The camera nose of a small aircraft slides out forward for service, and this part locks it to the foam fuselage. The nose has a ring of 54 mm outside diameter. Under the ring is a key, 8 mm wide, whose underside lies 29 mm below the ring's axis, with an M3 insert, 4 mm long, flush in that face. One M3 x 6 button-head screw comes up from beneath.

The part sits in a foam pocket under the ring's bore and has to set the nose's angle about its axis to within half a degree. About 0.3 kg hangs on it, at 5 g along the axis. Crews pull the nose many times, often without a clear view of the key. 300 a year.

The key's side play alone doesn't hold the angle. With a slot of 8.4 mm round the 8 mm key there is 0.2 mm on each side, the ring can shift another 0.3 mm sideways in its 54.6 mm bore, and at a radius of 29 mm that allows atan(0.5 / 29) = 1.0°. The screw sets the angle, by drawing the key's flat underside onto the flat floor. Half a degree across the key's 8 mm is a gap of only 0.07 mm under one edge, so both faces must be clean when the nose goes in. At its front the slot flares to 10.4 mm over 3 mm, which guides the key sideways unseen. In height the ring can lie 0.3 mm low in its bore, and the key would then butt against a square front edge of the floor. A 0.8 mm chamfer on that edge lifts the key onto the floor, with 0.5 mm in hand.

The block is 20 mm wide and 14 mm long, hollowed to a radius of 27.3 mm so that the ring passes with 0.3 mm to spare. The floor under the key is 2 mm, which leaves exactly 4 mm of the screw for the insert.

Fore and aft the bond carries 0.3 × 5 × 9.81 = 15 N. The underside alone gives about 240 mm² round the screwdriver's hole, so the foam sees 0.06 MPa. I print it in PA12 powder: the curved top and flared slot come without set-ups, and nylon stands the repeated sliding.

The model, in CadQuery:

```python
"""Nose socket. Glued under the nose's bore. Its slot clocks the ring, and one screw from below holds the whole nose.
The origin is the middle of the underside, with y aft and z up; the ring's axis lies at z = 31."""

import cadquery as cq

SEAM = 0.3  # gap round the ring
RING_D = 54
KEY_W = 8
KEY_R = 29
NOSE_SOCKET = (20, 14, 2)
LEAD_IN = 0.8  # chamfer at the floor's front edge, which lifts a low key
M3 = 3.4


def both(half):
    """A symmetric outline from its half."""
    return [*half, *((-u, v) for u, v in reversed(half) if u)]


width, length, floor = NOSE_SOCKET
ring = cq.Workplane("XZ", origin=(0, 0, floor + KEY_R)).circle(RING_D / 2 + SEAM).extrude(length / 2, both=True)

slot = [(KEY_W / 2 + 1.2, -length / 2), (KEY_W / 2 + 0.2, 3 - length / 2), (KEY_W / 2 + 0.2, length / 2)]
side = [(-length / 2, floor - LEAD_IN), (LEAD_IN - length / 2, floor), (length / 2, floor), (length / 2, floor + 5), (-length / 2, floor + 5)]
# the slot, flared sideways and chamfered below at its front
keyway = (
    cq.Workplane("XY")
    .polyline(both(slot))
    .close()
    .extrude(floor + 5)
    .intersect(cq.Workplane("YZ").polyline(side).close().extrude(width / 2, both=True))
)

shoe = (
    cq.Workplane("XY")
    .box(width, length, floor + 5, centered=(True, True, False))
    .cut(ring)
    .cut(keyway)
    .cut(cq.Workplane("XY").circle(M3 / 2).extrude(floor))
)

result = shoe
```
